This housing joins a robot's wrist reducer to the drum behind it and encloses two gear stages in oil. Distances run rearward from the reducer's mounting face.

- Reducer: 110 mm spigot, 6 long; fourteen M8 threads at radius 87, seven to each side, 18° apart about the horizontal; a 6 mm pin at radius 87, 9° off the horizontal.
- Two wheels on the axis, 130 mm across, from 19 to 52.
- Two pinions, 38 mm across, 80 above and below the axis; their front bearings (20 × 42 × 12) lie from 5 to 17.
- Drum: face at 57, 230 mm outside. Twenty M8 screws pass through both at radius 106, five on each diagonal, 9° apart; two 6 mm dowels at radius 104 on the horizontal; four M6 screws at radius 88, 22° either side of the vertical.
- Twist 2.1 kNm, bending 3 kNm.
- 400 a year.

Everything here is round or drilled along one axis, so it is turned from 6061-T6 bar and needs no pattern. Aluminium keeps weight down at the arm's far end.

A 140 mm bore, 40 deep, gives the wheels 5 mm all round. In front of it, 17 mm of metal holds the 110 mm spigot bore. The pinions run in 42.4 mm pockets that open into the gear room and end in bearing seats 0.01 under 42. Both seats and the spigot bore, which centres the reducer and its wheel, are cut in one clamping from the rear, so that wheel's centre distance holds. The other wheel's bearing sits in the drum, so its centre distance also depends on the two dowels at the joint.

The reducer's screws go in from behind, in 15 mm pockets that leave 20 mm under the heads. At 15 kN each, fourteen hold 14 × 15 × 0.15 × 0.087 = 2.7 kNm by friction. Bending adds at most about 6.7 kN to one screw, so the joint stays closed. The dowel holes are reamed together with the drum's, which are blind, 9 mm deep from the joint. If this housing's were blind too, no reamer could get in, so its two run right through, all 57 mm, and a long reamer reaches the drum's from the front. Nothing in front then stops the 16 mm pins, so they are pressed 8 mm into this housing with retaining compound.

CAD program (CadQuery, mm):

```python
"""Wrist gear housing. z runs forward along the axis: the reducer's mounting face is at z = -288, the drum's face at -345. y is up."""

import math
import cadquery as cq

LEAD = 0.8  # lead-in chamfer
PUSH = 0.01
PITCH = {6: 1}
CLEARANCE = {8: 9}
DOWEL_L = {6: 16}


def polar(r, angle):
    return r * math.cos(math.radians(angle)), r * math.sin(math.radians(angle))


def groups(r, middles, count, step):
    return [polar(r, middle + step * (k - (count - 1) / 2)) for middle in middles for k in range(count)]


def spun(profile):
    """A half section of (radius, z) points, turned about the z axis."""
    return cq.Workplane("XZ").polyline(profile).close().revolve(360, (0, 0, 0), (0, 1, 0))


A4_SPIGOT_D = 110
A4_CASE_SPOTS = groups(87, (0, 180), 7, 18)
A4_CASE_PIN = polar(87, 9)
ARM_D = 230
DRUM_X, HOUSING_X = -345, -288  # front faces of the wrist drum and of the gear housing
WRIST_SPOTS = groups(106, (45, 135, 225, 315), 5, 9)
WRIST_TEETH = (17, 63)
WRIST_MODULE = 2
SHAFT_Z = WRIST_MODULE * sum(WRIST_TEETH) / 2
GEAR_ROOM_X = -305
GEAR_ROOM_D = 140
SHAFT_SPOTS = [(0, SHAFT_Z), (0, -SHAFT_Z)]
WRIST_PINS, DRUM_SPOTS = [(104, 0), (-104, 0)], groups(88, (90, 270), 2, 44)
PINION_SEAT_D = 42 - PUSH
PINION_POCKET_D = 42.4
A4_HEADS = HOUSING_X - 20
TIP = math.tan(math.radians(31))  # of a drill

# the turned body, with its free edges broken
outer, room, spigot = ARM_D / 2, GEAR_ROOM_D / 2, A4_SPIGOT_D / 2
housing = spun([
    (outer - LEAD, DRUM_X),
    (outer, DRUM_X + LEAD),
    (outer, HOUSING_X - LEAD),
    (outer - LEAD, HOUSING_X),
    (spigot + LEAD, HOUSING_X),
    (spigot, HOUSING_X - LEAD),
    (spigot, GEAR_ROOM_X + LEAD),
    (spigot + LEAD, GEAR_ROOM_X),
    (room, GEAR_ROOM_X),
    (room, DRUM_X + LEAD),
    (room + LEAD, DRUM_X),
])

# pinion pockets
pocket = spun([
    (0, DRUM_X - 1),
    (PINION_POCKET_D / 2 + LEAD, DRUM_X - 1),
    (PINION_POCKET_D / 2 + LEAD, DRUM_X),
    (PINION_POCKET_D / 2, DRUM_X + LEAD),
    (PINION_POCKET_D / 2, GEAR_ROOM_X + 1),
    (PINION_SEAT_D / 2, GEAR_ROOM_X + 1),
    (PINION_SEAT_D / 2, GEAR_ROOM_X + 12),
    (17, GEAR_ROOM_X + 12),
    (17, GEAR_ROOM_X + 13),
    (0, GEAR_ROOM_X + 13),
])
for x, y in SHAFT_SPOTS:
    housing = housing.cut(pocket.translate((x, y, 0)))

# A4 case screws in their pockets, wrist screws and dowels
drum_face = cq.Workplane(cq.Plane(origin=(0, 0, DRUM_X), xDir=(1, 0, 0), normal=(0, 0, -1)))
housing = (
    housing.copyWorkplane(drum_face)
    .pushPoints(A4_CASE_SPOTS)
    .cboreHole(CLEARANCE[8], 15, A4_HEADS - DRUM_X)
    .pushPoints(WRIST_SPOTS)
    .hole(CLEARANCE[8])
    .pushPoints(WRIST_PINS)  # the drum's are reamed through these
    .hole(6)
)

# drum screws
pilot_r = (6 - PITCH[6]) / 2
drill_end = DRUM_X + 17 + 3 * PITCH[6]
drum_screw = spun([
    (0, DRUM_X - 0.5),
    (3, DRUM_X - 0.5),
    (3, DRUM_X + 17),
    (pilot_r, DRUM_X + 17),
    (pilot_r, drill_end),
    (0, drill_end + pilot_r * TIP),
])
for x, y in DRUM_SPOTS:
    housing = housing.cut(drum_screw.translate((x, y, 0)))

# A4 dowel
dowel_end = HOUSING_X - DOWEL_L[6] / 2 - 1
dowel = spun([
    (0, HOUSING_X + 0.5),
    (3, HOUSING_X + 0.5),
    (3, dowel_end),
    (0, dowel_end - 3 * TIP),
])
housing = housing.cut(dowel.translate((A4_CASE_PIN[0], -A4_CASE_PIN[1], 0)))

result = housing
```
